- Clamps the outer ring of a robot joint's main bearing, and holds the oil seal in front of it.
- Datum: front face of that ring, which is 140 mm across. Shims behind it, in steps of 0.02 mm, allow for its width; it is to be squeezed by 0.03.
- Housing: 165 mm across, its front face at +1. Sixteen M6 screws on a 152 mm circle, the first at 45°, pass into it or through it.
- Seal 110 × 125 × 5, on a flange of 110 mm that turns.
- The next link turns over all this. Its bore is 165.5 mm, and its floor is at +12.
- Tilting moment on the bearing: up to 738 N m in a stop.
- Greased inside. Needed: 600 a year.

A stop's 738 N m, shared by sixteen screws, adds at most 4 × 738 / (16 × 0.152) = 1,214 N to one of them. A light ring of 6061-T6 is enough. It is turned from tube, so little metal is wasted, then drilled in a jig and anodised.

The rear spigot is 139.97 mm across and reaches 0.03 mm past the datum when the cap lies on the housing. It therefore squeezes the bearing first, and the flange then stops the screws from crushing it.

Room in front is short. The flange is 4 mm thick, so M6 heads end at +11, 1 mm below the turning link. The seal needs 5 mm, so only its collar, 128 mm across, rises to +8, inside the circle of heads. A narrow ledge behind stops the seal. The outside is 164.5 mm, half a millimetre clear of the link's bore.

The part in FreeCAD (millimetres):

```python
"""Bearing cap 40. The brief's datum, the front face of the bearing's outer ring, lies at z = 20 here; +z is to the front."""

import math
import FreeCAD as App
import Part
from FreeCAD import Vector

FIT = 0.03
NIP = 0.03
CLEAR = {6: 6.6}

roller = (100, 140, 16, 4)  # crossed roller bearing: bore, outside, width, z of its rear face
flange = (165, 152, 6, 16)  # outside, screw circle, thread, places
cap = (5, 8, 125, 5)  # bearing cap: rim, height; its seal's outside and width
front_z = roller[3] + roller[2]  # front face of the crossed roller bearing


def chamfered(outline):
    """The corners r, z of a turned outline; a third number breaks that corner by so much."""
    corners = []
    for k, (r, z, *size) in enumerate(outline):
        for other in (outline[k - 1], outline[(k + 1) % len(outline)]) if size else ():
            length = math.dist((r, z), other[:2])
            corners.append((r + (other[0] - r) * size[0] / length, z + (other[1] - z) * size[0] / length))
        corners += [] if size else [(r, z)]
    return corners


def turned(outline):
    """The solid that an outline r, z sweeps about z."""
    points = [Vector(r, 0, z) for r, z in chamfered(outline)]
    face = Part.Face(Part.makePolygon(points + points[:1]))
    return face.revolve(Vector(0, 0, 0), Vector(0, 0, 1), 360)


def evenly(count, start=0):
    return [start + 360 * k / count for k in range(count)]


def bearing_cap_outline():
    """It clamps the bearing's outer ring and holds the output seal."""
    rim, height, seal, width = cap
    z, spigot, outside = front_z, (roller[1] - FIT) / 2, flange[0] / 2 - 0.25
    return [(seal / 2 - 1.5, z - NIP), (spigot, z - NIP, 0.3), (spigot, z + 1), (outside, z + 1), (outside, z + rim, 0.5), (seal / 2 + 1.5, z + rim),
            (seal / 2 + 1.5, z + height, 0.3), (seal / 2, z + height, 0.4), (seal / 2, z + height - width), (seal / 2 - 1.5, z + height - width)]


def bearing_cap_holes():
    """Cutters for the screw holes; they stand out 1 mm on both sides of the rim."""
    hole = Part.makeCylinder(CLEAR[flange[2]] / 2, cap[0] + 1, Vector(flange[1] / 2, 0, front_z))
    return [hole.rotated(Vector(0, 0, 0), Vector(0, 0, 1), a) for a in evenly(flange[3], 45)]


def make_bearing_cap():
    return turned(bearing_cap_outline()).cut(bearing_cap_holes())


result = make_bearing_cap()
Part.show(result)
```
